The last pinion of a servo's gear train takes 0.556 N m at stall from a wheel pressed on its upper end and hands it to the output gear. Heights are from the pinion's lower end.

The output gear has module 0.5, 32 teeth, 20° and shift -0.35. It lies 11 mm away, with its teeth between 0.15 and 4.05. The wheel is 2 mm thick, with its underside at 4.3, and must neither slip nor slide down. Another gear turns just below 0, and a fixed bush starts at 6.55.

The pinion runs on a bronze liner, pressed into it over its full length, 3.015 mm outside. The space is greased and closed. We want 12,000 a year, and a reduction of 2.67.

The reduction fixes 12 teeth. Without shift they would be undercut, and the +0.35 that matches the output gear avoids it. The tooth force is 0.556 / 0.003 = 185 N on 3.9 mm of face, roughly 300 MPa at the root, so the steel is 16MnCr5, case-hardened.

The blank is turned and bored, then hobbed right through over its 6.45 mm. From 4.3 mm up the tips are turned down from 3.68 to 3.1 mm radius. What remains of the teeth keys into the wheel, so it can't slip, and the full teeth below form the shoulder it rests on.

The bore is 3 mm for the liner, ground after hardening, since the quench moves it. It leaves 1.05 mm of steel under the tooth roots.

The part in CadQuery (millimetres):

```python
"""Third pinion."""

from math import acos, cos, pi, radians, sin, tan
import cadquery as cq

PRESSURE_ANGLE, ROOT_ROUND = 20, 0.3
MODULE, TEETH, SHIFT, BACKLASH = 0.5, 12, 0.35, 0.01

PITCH_R = MODULE * TEETH / 2
TIP_R = PITCH_R + MODULE * (1 + SHIFT)
ROOT_R = PITCH_R - MODULE * (1.25 - SHIFT)

FLOAT = 0.05
FIRST_Z = 1.2
FIRST_PINION_L = 4
HAT_D = 9.4
THIRD_WHEEL_Z = 9.55
GEARS_TOP = 11.7
THIRD_Z = FIRST_Z + FIRST_PINION_L + FLOAT
THIRD_L, LINER_D = GEARS_TOP - THIRD_Z, 3  # the third pinion runs on a bronze liner

# A pinion's teeth are turned down to this radius where they key into their wheel.
STUB_R = round(PITCH_R + 0.3 * MODULE, 1)


def polar(r, angle):
    return (r * cos(angle), r * sin(angle))


def toothed():
    """Involute outline with a tooth on +X and round roots."""
    involute = lambda a: tan(a) - a
    alpha, step = radians(PRESSURE_ANGLE), 2 * pi / TEETH
    base = PITCH_R * cos(alpha)
    at_base = (pi / 2 + 2 * SHIFT * tan(alpha)) / TEETH - BACKLASH / (2 * PITCH_R) + involute(alpha)
    start = ROOT_R + ROOT_ROUND * MODULE
    radii = [start + (TIP_R - start) * (k / 6) ** 1.2 for k in range(7)]
    flank = [(r, at_base - involute(acos(min(base / r, 1)))) for r in radii]
    foot, crest = flank[0][1], flank[-1][1]
    outline = cq.Workplane("XY").moveTo(*polar(start, -foot))
    for a in (k * step for k in range(TEETH)):
        outline = (
            outline
            .spline([polar(r, a - half) for r, half in flank[1:]], includeCurrent=True)
            .threePointArc(polar(TIP_R, a), polar(TIP_R, a + crest))
            .spline([polar(r, a + half) for r, half in flank[-2::-1]], includeCurrent=True)
            .threePointArc(polar(ROOT_R, a + step / 2), polar(start, a + step - foot))
        )
    return outline.close()


stub_from = THIRD_WHEEL_Z - THIRD_Z
turned_off = (
    cq.Workplane("XY", origin=(0, 0, stub_from))
    .circle(HAT_D / 2)
    .circle(STUB_R)
    .extrude(THIRD_L - stub_from)
)
liner_bore = cq.Workplane("XY").circle(LINER_D / 2).extrude(THIRD_L)

pinion = toothed().extrude(THIRD_L).cut(turned_off).cut(liner_bore)

result = pinion
```
